In a breaker's latch linkage a pin of 7.94 mm diameter passes through a central lever and two outer links. I need the piece that keeps each link in its place along the pin.

Measured from the lever's middle plane, the lever's faces are at 3 mm and each link's inner face is at 12 mm, on both sides. Lever and link are both rounded to about 15 mm across at the pin, and nothing should stand out beyond them. The link must swing freely. The piece carries only light side thrust, over 12,000 operations. Grease is present. One goes on each side: 6,000 a year.

A plain ring does this. The gap is 12 − 3 = 9 mm, and the ring is 8.8 mm long, which leaves 0.2 mm so that the link never binds.

The bore is 8.1 mm, 0.16 over the pin, so the ring slides on by hand. Outside it measures 12 mm. That gives a wall of almost 2 mm and a broad face for the link to run against, and stays 1.5 mm inside the rounded ends all round.

Pressed and sintered steel suits a short ring of constant section: it leaves the die with bore and length near size, and there are no chips to pay for. The load is only side thrust, so the lower strength of powder metal doesn't matter.

The part in CadQuery (millimetres):

```python
"""Link sleeve. z = 0 is the end that lies on the lever's face, 3 mm from the lever's middle plane."""

import cadquery as cq

PIN_D = 8
LATCH_T = 6
CURVED_LINK_X = 12

outside = 12
bore = PIN_D + 0.1
length = CURVED_LINK_X - LATCH_T / 2 - 0.2

result = cq.Workplane("XY").circle(outside / 2).circle(bore / 2).extrude(length)
```
